On top of a hand-operated valve, a fixed cover must latch the lever every 10 degrees over a quarter turn, stop it at both ends, keep it from lifting and keep rain off the latch. From the valve's top face and the stem's axis: two M6 screws pass through holes 50 mm apart, on a line through the axis and square to the middle of the lever's travel, each with a 9.1 mm counterbore 3.5 mm deep; the lever's hub is 24.4 mm across and 17.5 high, its arm 23.8 mm wide and 16.5 high, and a pointer on it sweeps past at 60 mm radius. The latch tongue is 3.7 mm thick, stands up to 27 high at 45.6 mm radius and 25.5 at 54.3, and drops to 21.7 when released; someone leaning on the lever brings 50 Nm, and 5,000 caps are needed yearly.

Ten gaps, two stops and a roof in one piece suit a die casting, and the volume carries the die. The inside opens downwards, so the gaps and walls draw straight out and dirt doesn't collect among the teeth.

The gaps are 4.5 mm wide at the mouth and about 4.1 mm at the top, and the teeth between them start at 23 mm, above the released tongue. They are about 3 mm thick at their narrow inner end, where a ring ties them together.

The screws run through two pillars, and the pillars' flanks are the lever's stops. They allow 0.7 degrees beyond each end gap, which the paint takes up. Under each pillar a 9 mm spigot, 3 mm long, enters the counterbore. At 50 Nm one takes up to 2,600 N, less the joint's friction.

A ring under the roof ends 0.6 mm above the hub and keeps the lever down. The fan ends at 51.5 mm, inside the pointer's path, with a cast tick over each gap.

CAD program (build123d, mm):

```python
"""Cap."""

from functools import cache
from math import cos, radians, sin, tan
from build123d import *

TOP_CIRCLE = 50
TOP_HOLE = 6.6
CAP_R, CAP_H, CAP_ROUND, CAP_WALL, ROOF_Z = 32, 33, 14, 3.5, 29
FAN_R, FAN_ANGLE = 51.5, 52.5
CAP_CORNER, CAP_BLEND = (-6, 31.2), (-13, 10)  # the back of a screw boss
TEETH_Z, POSITIONS, TRAVEL, OVERTRAVEL = 23, 10, 90, 0.7  # paint takes up the overtravel: at either stop the tongue faces its gap
GAP, GAP_W = [(41.8, 21), (42.6, 27.8), (48.5, 27.4), (54, 30.5), (54.5, 21)], 4.6
TEETH_IN, HUB_PLAY = 38.5, 0.6  # a ring ties the teeth behind the gaps; another keeps the lever down
PILLAR, HEAD_SEAT, HEAD_BORE = 7, 25, 10.8
SPIGOT_D = 9
SPIGOT_H = 3
TICK_R, TICK_L, TICK_W, MARK_DEPTH, ARROW_R, ARROW_ANGLE = 47.5, 4, 1.6, 0.6, 40, 50
OUT_DRAFT, WALL_DRAFT, IN_DRAFT, BLADE_DRAFT = 1.5, 2, 3, 1.2
GATE_LAND = 0.8  # a flat where a die casting's gate is trimmed
LEVER_Z = 1
HUB_D = 24.4
HUB_TOP = 17.5
ARM_W = 23.8
RIM = [(77.5, LEVER_Z), (92, 15.5), (143, 49.5), (212, 57.5)]  # the lever's lower edge; here only its last x is used, as a length that reaches past every gap
LOW = (Align.CENTER, Align.CENTER, Align.MIN)


def polar(radius, angle):
    return radius * cos(radians(angle)), radius * sin(radians(angle))


def dome(radius, height, corner, draft):
    with BuildPart() as solid:
        Cone(radius, radius - height * tan(radians(draft)), height, align=LOW)
        fillet(solid.edges().sort_by(Axis.Z)[-1], corner)
    return solid.part


def fan(radius, angle, *back):
    """An arc about the stem, closed by the corners behind it; symmetric about x."""
    with BuildSketch() as plan:
        with BuildLine():
            CenterArc((0, 0), radius, -angle, 2 * angle)
            Polyline(polar(radius, angle), *back, *[(x, -y) for x, y in back[::-1]], polar(radius, -angle))
        make_face()
        fillet(plan.vertices(), 2.2)
    return plan.sketch


@cache
def cap_outside():
    with BuildPart() as cap:
        extrude(fan(FAN_R, FAN_ANGLE, CAP_CORNER, CAP_BLEND), CAP_H, taper=OUT_DRAFT)
        fillet(cap.edges().group_by(Axis.Z)[-1], 1)
        add(dome(CAP_R, CAP_H, CAP_ROUND, OUT_DRAFT))
        split(bisect_by=Plane.YZ.offset(GATE_LAND / 4 - CAP_R))
        with Locations((0, 0, HEAD_SEAT)), GridLocations(0, TOP_CIRCLE, 1, 2):
            sunk = CAP_H - HEAD_SEAT
            Cone(HEAD_BORE / 2, HEAD_BORE / 2 + sunk * tan(radians(IN_DRAFT)), sunk, align=LOW, mode=Mode.SUBTRACT)
        fillet(cap.edges().filter_by_position(Axis.Z, HEAD_SEAT - 0.01, HEAD_SEAT + 0.01).filter_by(GeomType.CIRCLE), 0.4)
        with BuildSketch(Plane.XY.offset(CAP_H).reverse()):  # a tick over each gap, and an arrow at each end
            with PolarLocations(TICK_R, POSITIONS, -TRAVEL / 2, TRAVEL, endpoint=True):
                SlotOverall(TICK_L, TICK_W)
            for side in (1, -1):
                with PolarLocations(ARROW_R, 1, side * ARROW_ANGLE):
                    RegularPolygon(2.4, 3, rotation=side * 90)
        extrude(amount=MARK_DEPTH, taper=15, mode=Mode.SUBTRACT)
        with Locations(Plane.XY.reverse()), GridLocations(0, TOP_CIRCLE, 1, 2):
            add(dome(SPIGOT_D / 2, SPIGOT_H, 0.4, OUT_DRAFT))
    return cap.part


@cache
def cap_inside():
    """The room under the cap: hood, window and tooth gaps, less the screw pillars that stop the lever and the ring that keeps it down."""
    stop = radians(TRAVEL / 2 + OVERTRAVEL)
    stop_face = [(x, ARM_W / 2 / cos(stop) + x * tan(stop)) for x in (2, PILLAR)]
    with BuildSketch() as pillar:
        Polygon(*stop_face, (PILLAR, FAN_R), (-PILLAR, FAN_R), *[(-x, y) for x, y in stop_face[::-1]], align=None)
        fillet(pillar.vertices(), 1.5)
    with BuildPart() as pillars:
        extrude(pillar.sketch, CAP_H, taper=-WALL_DRAFT)
        mirror(about=Plane.XZ)
    with BuildPart() as room:
        extrude(fan(TEETH_IN, FAN_ANGLE - 1, (0, CAP_R - CAP_WALL - 1)), ROOF_Z, taper=WALL_DRAFT)
        fillet(room.edges().group_by(Axis.Z)[-1], 1)
        add(dome(CAP_R - CAP_WALL, ROOF_Z, CAP_ROUND - CAP_WALL, WALL_DRAFT))
        Box(2 * FAN_R, 2 * FAN_R - 10, TEETH_Z, align=(Align.MIN, Align.CENTER, Align.MIN))
        with PolarLocations(0, POSITIONS, -TRAVEL / 2, TRAVEL, endpoint=True):
            add(blade(GAP, GAP_W, WALL_DRAFT))
        add(pillars.part, mode=Mode.SUBTRACT)
        with BuildSketch(Plane.XZ):
            with Locations((HUB_D / 2 - 2, ROOF_Z)):
                Trapezoid(CAP_WALL, ROOF_Z - HUB_TOP - HUB_PLAY, 90 - IN_DRAFT, rotation=180, align=(Align.CENTER, Align.MIN))
        revolve(axis=Axis.Z, mode=Mode.SUBTRACT)
    return room.part


def blade(corners, thickness, draft=BLADE_DRAFT):
    """An upright (x, z) outline that is drafted from this thickness at its foot."""
    low, high = min(z for _, z in corners), max(z for _, z in corners)
    with BuildPart() as plate:
        with BuildSketch(Plane.XZ) as side:
            Polygon(*corners[::-1], align=None)
            fillet(side.vertices(), 0.8)
        extrude(amount=thickness, both=True)
        with BuildSketch(Plane.YZ), Locations((0, low)):
            Trapezoid(thickness, high - low + 1, 90 - draft, align=(Align.CENTER, Align.MIN))
        extrude(amount=RIM[-1][0], mode=Mode.INTERSECT)
    return plate.part


with BuildPart() as cap:
    add(cap_outside())
    add(cap_inside(), mode=Mode.SUBTRACT)
    with GridLocations(0, TOP_CIRCLE, 1, 2):
        Hole(TOP_HOLE / 2)

result = cap.part
```
